- The foot of a welded box that carries a heavy overhung spindle. It joins the box to the machine's base; 10 a year.
- Datum: the front edge (x) and the middle plane (y).
- The box is 1,525 long and 2,060 wide. Cross walls stand on the floor at x 0 to 25, 1,005 to 1,030 and 1,515 to 1,525; side walls 12 thick stand along its edges.
- The base has M20 threads at x 110, 380, 1,150 and 1,420, y ±940. Two 20 mm dowels are to join box and base at (245, −940) and (1,285, 940); the base has no holes for them yet.
- A net moment of 43 kN m tips the box forward about its front edge.
- The spindle's bores are machined from this part's underside.
- The crane lifts the box; spare weight is unwelcome.

Only the strips under the walls and round the bolts carry load. In a floor 25 thick when finished I cut two openings, each 1,720 wide, at x 130 to 900 and 1,130 to 1,420. That takes out about 360 of 616 kg and leaves a closed frame with a strip under each cross wall. Corners of 50 avoid sharp notches.

If the rearmost pair of bolts held the tipping moment alone, each would pull 43 / 1.42 / 2 = 15 kN, little for an M20. The eight holes are 22, so the bolts don't locate the box. The two dowels do that, diagonally opposite and more than 2 m apart.

S235 plate 30 thick is flame-cut. Welding warps it, so once the box is welded and stress-relieved, the underside is milled flat, down to 25, and the bolt holes are drilled. The underside then serves as the datum for boring, so the spindle comes out parallel to the base. The dowel holes come last: with the box aligned and bolted down, they are drilled and reamed through floor and base together.

The part in CadQuery (millimetres):

```python
"""Headstock floor."""

import cadquery as cq


def grid(us, vs):
    return [(u, v) for u in us for v in vs]


HEADSTOCK_L = 1525
HEADSTOCK_W = 2060
FLOOR_T = 25
HEADSTOCK_BOLTS = grid((110, 380, 1150, 1420), (-940, 940))
HEADSTOCK_DOWELS, DOWEL_D = [(245, -940), (1285, 940)], 20

plate = cq.Workplane("XY").box(HEADSTOCK_L, HEADSTOCK_W, FLOOR_T, centered=(False, True, False))

for bay in ((130, 900), (1130, 1420)):
    opening = (
        cq.Workplane("XY")
        .center(sum(bay) / 2, 0)
        .rect(bay[1] - bay[0], 1720)
        .extrude(FLOOR_T)
        .edges("|Z")
        .fillet(50)
    )
    plate = plate.cut(opening)

result = (
    plate.faces(">Z")
    .workplane(origin=(0, 0, FLOOR_T))
    .pushPoints(HEADSTOCK_BOLTS)
    .hole(22)
    .pushPoints(HEADSTOCK_DOWELS)
    .hole(DOWEL_D)
)
```
